Leads for two wrist motors pass through the middle of a robot's forearm drive, inside a shaft that spins at up to 3,400 rpm. They need a lining that turns with the forearm, not with the shaft.

- Datum: the mouth of a bore in the aluminium forearm, on the drive's axis. The bore is 19.93 mm and 24 mm deep; distances run the other way, through the drive.
- From 1 to 84 mm the spinning part's bore is 21 mm, then 22 mm.
- At 352 to 356 mm sits a ball bearing of 20 mm bore, carried by the spinning shaft. It slips on after the lining is in place, and must be free to slide along it.
- Inside: four leads of 4.5 mm and an earth wire of 3 mm. Their plugs, 9 × 8 mm, pass one at a time.
- A split rubber bush, made for a bore of 18 mm, closes round the leads in the lining's far end and keeps them off its edge.
- 300 a year.

The space between plugs and spinning bore is small, so the wall must be thin and the tube straight. A 20 × 1 mm precision tube in stainless 304 keeps an 18 mm bore, against a plug diagonal of √(9² + 8²) = 12 mm. It leaves about 0.5 mm all round in the 21 mm bore. The last plug has to pass beside three leads and the earth wire. With its 9 mm side to the wall it leaves 8.8 mm of the bore's height free, where the leads lie side by side and the wire on top of them, 4.5 + 3 = 7.5 mm high.

The outside is ground to 19.96 mm over its whole length. That one size serves both ends: 0.03 mm tight in the forearm, and 0.04 mm loose in the bearing. The bearing keeps the far end central and can slide as the drive warms up. Stock tube may measure 0.1 mm under its 20 mm, and would then not clean up, so it is ordered with an outside of 20.0 to 20.2 mm.

At 382 mm long the tube fills the 24 mm seat and passes 2 mm beyond the bearing. It is cut to length, and a slim lead-in, 0.5 mm deep over 1.5 mm, is turned on each end, for the press fit and for the bearing.

CAD program (CadQuery, mm):

```python
"""Cable tube, about z. It is pressed into the forearm, and its far end floats in a ball bearing in the drive shaft.
The brief's datum, the mouth of the forearm's bore, lies at z = -302; distances through the drive run toward +z."""

import cadquery as cq

SLIP = 0.04
TUBE_D, TUBE_WALL, TUBE_Y = 20, 1, (-326, 56)
TUBE_GROUND = TUBE_D - SLIP

TUBE_LEAD_IN = (0.5, 1.5)
CABLE_TUBE = [
    (TUBE_GROUND / 2 - TUBE_LEAD_IN[0], TUBE_Y[0]),
    (TUBE_GROUND / 2, TUBE_Y[0] + TUBE_LEAD_IN[1]),
    (TUBE_GROUND / 2, TUBE_Y[1] - TUBE_LEAD_IN[1]),
    (TUBE_GROUND / 2 - TUBE_LEAD_IN[0], TUBE_Y[1]),
    *((TUBE_D / 2 - TUBE_WALL, y) for y in TUBE_Y[::-1]),
]

tube = cq.Workplane("XZ").polyline(CABLE_TUBE).close().revolve(360, (0, 0), (0, 1))

result = tube
```
